Each drive wheel of a 90 kg robot has a split rim, and this hub is the outer half that also sits on the axle. From the tyre's middle plane, outward positive, the axle offers a 17 mm seat from −20, where a washer backs it, to 10.5, with a key 5 mm wide and 25 long that stands 2 mm proud. An M12 thread follows from 14 to 32. The tyre's bead needs a seat 127 mm across and 28 wide, with a 138 mm flange outside it. The inner rim meets the hub at the middle plane, centres on a 36 mm diameter, and has four M8 threads on a 72 mm circle. The wheel takes 900 N in a bump and 28 N m of torque. Nothing may stand out beyond 42 mm. Two are needed a year, for use outdoors.

Seat, bead and centring diameter must all run true to the axle, so the hub is turned, from both sides, in 6061-T6, which needs no paint outdoors.

The boss reaches from −20 to +12, so the tyre's middle plane falls within the seat and the wheel's load doesn't lever on it. A broached keyway takes the torque: 28 N m / 8.5 mm = 3.3 kN on 2 × 20 mm of key flank, or 82 MPa, which the alloy bears.

The nut sits in a pocket 32 mm wide and 25 deep. That leaves room for a socket round an 18 mm hexagon and keeps the thread's end inside the 37 mm crown.

Four M8 screws are sunk to 20 mm from the middle plane, which leaves solid metal under their heads. Between them, four milled windows take out weight. They stop 4.4 mm short of the bead seat, so the tyre still has a closed ring under it.

The part in build123d (millimetres):

```python
"""Wheel hub."""

import math
from build123d import *

CLEAR = {2.5: 2.9, 3: 3.4, 4: 4.5, 5: 5.5, 6: 6.6, 8: 9}
BEAD_D = 127
BEAD_W = 56
RIM_D, RIM_FACE, HUB_CROWN = 138, 34, 37
HUB_BOSS_D, HUB_BOSS_L, HUB_NUT_Z, HUB_POCKET_D = 36, 20, 12, 32
WINDOW_TURN, WINDOW_ROUND = 60, 6
WINDOW = [(28, 0, WINDOW_ROUND), (51.5, -13, WINDOW_ROUND), (53, 0, WINDOW_ROUND), (51.5, 13, WINDOW_ROUND)]
RIM_BOLT_R, RIM_BOLT_SEAT, RIM_BOLT_POCKET = 36, 20, 18
AXLE_D = 17
HUB_KEY = (5, 25, 66, 5.5)
HUB_PROFILE = [(9, -HUB_BOSS_L), (HUB_BOSS_D / 2 - 0.5, -HUB_BOSS_L), (HUB_BOSS_D / 2 - 0.02, 0.5 - HUB_BOSS_L), (HUB_BOSS_D / 2 - 0.02, 0), (BEAD_D / 2 - 1, 0), (BEAD_D / 2, 1), (BEAD_D / 2, BEAD_W / 2), (RIM_D / 2, RIM_FACE - 3), (RIM_D / 2, RIM_FACE),
               (20, HUB_CROWN), (HUB_POCKET_D / 2, HUB_CROWN), (HUB_POCKET_D / 2, HUB_NUT_Z), (AXLE_D / 2, HUB_NUT_Z), (AXLE_D / 2, 0.5 - HUB_BOSS_L)]


def outline(points, plane=Plane.XY):
    """A polygon; a third number rounds that corner."""
    with BuildSketch() as sketch:
        Polygon(*(p[:2] for p in points), align=None)
        for x, y, *radius in points:
            if radius:
                fillet(sketch.vertices().sort_by_distance((x, y, 0))[0], radius[0])
    face = sketch.face()
    return plane * (face if face.normal_at().Z > 0 else -face)


def half_section(profile):
    return outline(profile, Plane.XZ)


def belt(circles, plane=Plane.XY):
    """The outline of a belt round circles (x, y, radius), which are listed counter-clockwise."""
    pairs = list(zip(circles, circles[1:] + circles[:1]))
    normals = [math.atan2(b[1] - a[1], b[0] - a[0]) - math.acos((a[2] - b[2]) / math.dist(a[:2], b[:2])) for a, b in pairs]
    rim = lambda c, angle: (c[0] + c[2] * math.cos(angle), c[1] + c[2] * math.sin(angle))
    with BuildSketch() as sketch:
        with BuildLine():
            for (a, b), on, off in zip(pairs, normals, normals[1:] + normals[:1]):
                Line(rim(a, on), rim(b, on))
                ThreePointArc(rim(b, on), rim(b, on + (off - on) % math.tau / 2), rim(b, off))
        make_face()
    return plane * sketch.face()


RIM_BOLTS = [(RIM_BOLT_R * math.cos(math.radians(a)), RIM_BOLT_R * math.sin(math.radians(a))) for a in range(WINDOW_TURN - 45, 360, 90)]
HUB_KEYWAY = AXLE_D / 2 + 2.3

with BuildPart() as hub:
    revolve(half_section(HUB_PROFILE), Axis.Z)
    extrude([Rot(Z=WINDOW_TURN + 90 * k) * belt(WINDOW) for k in range(4)], 50, both=True, mode=Mode.SUBTRACT)
    with Locations(*((x, y, HUB_CROWN) for x, y in RIM_BOLTS)):
        CounterBoreHole(CLEAR[8] / 2, RIM_BOLT_POCKET / 2, HUB_CROWN - RIM_BOLT_SEAT)
    with Locations((0, 0, -HUB_BOSS_L)):  # keyway
        Box(HUB_KEYWAY, HUB_KEY[0], HUB_BOSS_L + HUB_NUT_Z, align=(Align.MIN, Align.CENTER, Align.MIN), mode=Mode.SUBTRACT)

result = hub.part
```
